A pair of mitre gears turns the drive through 90° in our robot's wrist. Both gears sit on the same shaft design, two per robot, so 1,000 a year.

Measure from the point where the two axes cross:

- Gear: 10 mm bore, back face at 28, a 3 mm cross hole at 23, pitch radius 13 mm at the middle of the teeth, which lies at 13.
- Seal: for 18 mm, between 32 and 39.
- Ball bearings: 15 mm bore, at 42–49 and 63–70, with a spacer between their inner rings. They are preloaded, and the shaft must have no end float.
- Driven or driving part: 14 mm bore with a 5 mm key, from 77 to 100. On one of the two shafts it is held by an M4 screw in the shaft's end.

Peak torque is 1.8 N m, reversing all day, at about 5,000 rpm. The gear's end runs in grease.

Reversing load on a thin, overhung end asks for a tough steel, so the shaft is turned from 42CrMo4. The gear pushes with 1.8 / 0.013 = 140 N. The 10 mm end is weakest at the cross hole, 10 mm behind that push, where nominal bending is about 30 MPa.

The diameters step 10, 18, 15 and 14 mm, so the gear goes on from one end and everything else from the other. The 18 mm collar does three jobs: the gear backs against it, the seal runs on it, and the inner bearing rests on its far side. A taper at that side opens the seal's lip during fitting.

The bearing journal is ground to m5 so that the inner rings don't creep, and the collar is ground for the seal. A circlip groove at 70 closes the bearing stack.

Grinding alone doesn't make the collar fit for the seal. At 5,000 rpm its surface runs at π × 0.018 × 5,000 / 60 = 4.7 m/s, and above 4 m/s a rubber lip needs about 55 HRC; quenched and tempered 42CrMo4 has only about 30, so the lip would wear a groove and let grease out. The collar is therefore induction-hardened under the seal, from 32 to 39, to at least 55 HRC and about 1 mm deep, and ground after that. The hardened band ends 4 mm short of the gear's shoulder at 28, so the thin end stays tough.

A cross pin holds the gear. The other end has an 18 mm keyseat and an M4 thread, so one shaft serves both places.

The model, in OpenSCAD:

```openscad
// Bevel shaft.

$fn = 96;
eps = 0.01;

FIT = 0.04;
EDGE = 0.25;
PITCH = 0.7;      // M4
WRIST_SHAFT = 14;
BAY_FLOOR = 70;
PULLEY_AT = 77;
PULLEY_L = 23;
BEVEL_BEARING = [15, 28, 7];
CARTRIDGE_IN = 32;
BEVEL_SEAL = [18, 30, 7];
MITRE_FRONT = 12;
MITRE_BACK = 28;
MITRE_BORE = 10;
MITRE_PIN = 23;

BEARING_IN = CARTRIDGE_IN + BEVEL_SEAL[2] + 3;
CIRCLIP = [14.3, 20.5, 1];
SHAFT_END = PULLEY_AT + PULLEY_L;
SHAFT_KEY = [88, 18];                   // key: middle, length
KEY_WIDTH = 5;
KEY_FLOOR = WRIST_SHAFT / 2 - 3;
JOURNAL = BEVEL_BEARING[0] + 0.012;     // m5, ground
END_SCREW = [4, 11];                    // thread: diameter, depth
PIN_D = 3;

// The seal runs on the collar behind the gear, whose taper opens its lip.
module bevel_shaft_profile() {
    collar = BEVEL_SEAL[0] / 2;      // induction-hardened under the seal to at least 55 HRC, then ground
    mitre = (MITRE_BORE - FIT / 2) / 2;
    pulley = (WRIST_SHAFT - FIT / 2) / 2;
    polygon([
        [0, MITRE_FRONT],
        [mitre - EDGE, MITRE_FRONT],
        [mitre, MITRE_FRONT + EDGE],
        [mitre, MITRE_BACK],
        [collar - EDGE, MITRE_BACK],
        [collar, MITRE_BACK + EDGE],
        [collar, BEARING_IN - 1.5],
        [collar - 0.5, BEARING_IN],
        [JOURNAL / 2, BEARING_IN],
        [JOURNAL / 2, PULLEY_AT],
        [pulley, PULLEY_AT],
        [pulley, SHAFT_END - 0.25],
        [WRIST_SHAFT / 2 - 0.25, SHAFT_END],
        [0, SHAFT_END]
    ]);
}

module keyseat() {
    run = (SHAFT_KEY[1] - KEY_WIDTH) / 2;
    hull()
        for (z = [-run, run])
            translate([KEY_FLOOR, 0, SHAFT_KEY[0] + z])
                rotate([0, 90, 0])
                    cylinder(d = KEY_WIDTH, h = 4);
}

module end_screw() {
    r = END_SCREW[0] / 2;
    deep = -END_SCREW[1];
    core = r - PITCH / 2;
    drilled = deep - 3 * PITCH;
    translate([0, 0, SHAFT_END])
        rotate_extrude()
            polygon([
                [0, eps],
                [r, eps],
                [r, deep],
                [core, deep],
                [core, drilled],
                [0, drilled - core / tan(70)]
            ]);
}

module cross_pin() {
    translate([0, 0, MITRE_PIN])
        rotate([0, 90, 0])
            cylinder(d = PIN_D, h = MITRE_BORE + 2, center = true);
}

module circlip_groove() {
    translate([0, 0, BAY_FLOOR])
        rotate_extrude()
            translate([CIRCLIP[0] / 2, 0])
                square([9 - CIRCLIP[0] / 2, CIRCLIP[2] + 0.1]);
}

difference() {
    rotate_extrude() bevel_shaft_profile();
    keyseat();
    end_screw();
    cross_pin();
    circlip_groove();
}
```
